Close the spur gear case on the side of a robot's wrist. The case is full of grease and must stay tight while the wrist swings through every position, in coolant mist.

Zero is the bend axis, x toward the tool. The case has a flat machined rim whose outline runs from x = −63 to 145 and 58 mm to each side, with cut corners. It has ten M5 threads, 12 deep, at x = −53, −24, 40, 98 and 133, and 22, 50, 50, 47 and 30 mm to each side.

Inside, screw heads on the gear shafts at x = 0 and 102 come within 1.5 mm of the rim's plane. Fitters need to press new grease in at one end and let the old out at the other, without opening the case. Weight counts here, far out on the arm. 1,200 a year.

With only 1.5 mm of air above the screw heads, the inside has to be flat, so I use plain sheet: 5052-H32, laser-cut to the outline of the rim. It weighs about a third of steel and resists the coolant.

The ten 5.5 mm holes match the threads. The largest gap between screws along the rim is 64 mm, and liquid gasket seals the joint.

The grease ports set the thickness. Two 1/8 in pipe threads are tapped straight into the sheet, and 6 mm gives more than six turns. A plug then ends level with the inner face and cannot touch a gear.

The ports lie on the centre line at x = −34 and x = 122, near the two ends, so new grease pushes the old past the gears. Both stay clear of the screw heads.

The model, in build123d:

```python
"""Gear case cover. The bend axis is y, and the case's rim lies at y = 86; the cover goes outward from there."""

from typing import NamedTuple
from build123d import *

LEAD_IN = 0.5
SEAL_LEAD = (1, 2.75)  # 20 degrees, wherever an O-ring or an oil seal goes over an edge: a side, and its length
PITCH = {3: 0.5, 4: 0.7, 5: 0.8, 6: 1, 8: 1.25, 10: 1.5, 12: 1.75, 16: 2, 20: 2.5, 9.728: 0.907, 13.157: 1.337, 16.662: 1.337}
PIPE_1_8 = 9.728
CLEARANCE = {3: 3.4, 4: 4.5, 5: 5.5, 6: 6.6, 8: 9, 10: 11, 12: 13.5, 16: 17.5, 20: 22}
COUNTERBORE = {4: 8, 5: 10, 6: 11, 8: 15, 10: 18, 12: 20}
WAYS = {"+X": (1, 0, 0), "-X": (-1, 0, 0), "+Y": (0, 1, 0), "-Y": (0, -1, 0), "+Z": (0, 0, 1), "-Z": (0, 0, -1)}


def point(side, level, spot=(0, 0)):
    """The point at a level along an axis; spot gives the other two coordinates in the order x, y, z."""
    coordinates = list(spot)
    coordinates.insert("XYZ".index(side[-1]), level)
    return Vector(*coordinates)


def facing(side, level, spot=(0, 0)):
    """The plane at that point which looks toward side."""
    return Plane(point(side, level, spot), x_dir=(0, 1, 0) if side[1] == "X" else (1, 0, 0), z_dir=WAYS[side])


def at(side, level, spot=(0, 0), turn=0):
    """The place of a round piece whose z points toward side."""
    return facing(side, level, spot).location * Rot(0, 0, turn)


class Holes(NamedTuple):
    """Like holes in the face that looks toward side. steps: (diameter, depth), from the mouth inward."""

    side: str
    level: float
    spots: list
    steps: list
    kind: str = "drilled"  # or tapped, reamed, bored
    through: bool = True
    seals: tuple = ()  # the steps that take an O-ring or an oil seal

    def corners(self):
        """(diameter, depth) along the wall; a bored seat has a lead-in, and a seal's step a long one."""
        corners, top = [], 0
        for k, (diameter, depth) in enumerate(self.steps):
            wide, long = SEAL_LEAD if k in self.seals else (LEAD_IN, LEAD_IN) if self.kind == "bored" and not top else (0, 0)
            if depth > top:
                mouth = [(diameter + 2 * wide, top)] if wide else []
                corners, top = [*corners, *mouth, (diameter, top + long), (diameter, depth)], depth
        return corners

    def seats(self):
        """Where the heads of their screws bear."""
        sunk = self.steps[0][1] if self.kind == "drilled" and len(self.steps) > 1 else 0
        return [at(self.side, self.level, spot) * Pos(0, 0, -sunk) for spot in self.spots]


def clear(side, level, spots, screw, depth, sunk=0):
    return Holes(side, level, spots, [(COUNTERBORE[screw], sunk), (CLEARANCE[screw], depth)] if sunk else [(CLEARANCE[screw], depth)])


def tapped(side, level, spots, screw, depth, through=False):
    """through: True, or the depth at which the tap drill breaks out."""
    core = round(screw - PITCH[screw] + 0.01, 1)
    drilled = depth if through is True else through or depth + 3 * PITCH[screw]
    return Holes(side, level, spots, [(screw, depth), (core, drilled)], "tapped", bool(through))


def outline(corners, plane=Plane.XY):
    """A sketch through corners (u, v) or (u, v, radius)."""
    with BuildSketch(plane) as sketch:
        with BuildLine():
            Polyline(*[corner[:2] for corner in corners], close=True)
        make_face()
        for u, v, radius in (corner for corner in corners if len(corner) > 2 and corner[2]):
            fillet(sketch.vertices().sort_by_distance((u, v, 0))[0], radius)
    return sketch.sketch


def revolved(profile, plane=Plane.XY):
    """A round body about the plane's normal, from corners (radius, height) or (radius, height, blend)."""
    with BuildPart() as body:
        revolve(outline(profile, Plane(plane.origin, plane.x_dir, -plane.y_dir)), Axis(plane.origin, plane.z_dir))
    return body.part


def drills(*patterns):
    """What these holes take away."""
    cutters = []
    for holes in patterns:
        wall = [(diameter / 2, -depth) for diameter, depth in holes.corners()]
        cutter = revolved([(0, 0), *wall, (0, wall[-1][1])])
        cutters += [at(holes.side, holes.level, spot) * cutter for spot in holes.spots]
    return cutters


class Flat(NamedTuple):
    """A flat piece: its outline lies at a level, and its thickness, height, is drawn out from there toward side."""

    side: str
    level: float
    corners: list
    height: float


def section(axis, level):
    """The plane across an axis whose u and v are the other two coordinates in the order x, y, z."""
    return {"X": Plane.YZ, "Y": Plane.XZ, "Z": Plane.XY}[axis].offset(-level if axis == "Y" else level)


def prism(flat):
    with BuildPart() as room:
        extrude(outline(flat.corners, section(flat.side[1], flat.level)), flat.height, dir=WAYS[flat.side])
    return room.part


CASE_OUTER = 86
GEAR_CASE = [(-62, -28, 12), (-32, -58, 12), (100, -58, 20), (144, -38, 10), (145, 0, 200), (144, 38, 10), (100, 58, 20), (-32, 58, 12), (-62, 28, 12), (-63, 0, 200)]
CASE_COVER_T = 6
CASE_THREADS = tapped("+Y", CASE_OUTER, [(x, way * z) for way in (1, -1) for x, z in ((-53, 22), (-24, 50), (40, 50), (98, 47), (133, 30))], 5, 12)
CASE_GREASE = tapped("+Y", CASE_OUTER + CASE_COVER_T, [(-34, 0), (122, 0)], PIPE_1_8, CASE_COVER_T, True)  # inlet and outlet

with BuildPart() as cover:
    add(prism(Flat("+Y", CASE_OUTER, GEAR_CASE, CASE_COVER_T)))
    add(drills(clear("-Y", CASE_OUTER, CASE_THREADS.spots, 5, CASE_COVER_T), CASE_GREASE), mode=Mode.SUBTRACT)

result = cover.part
```
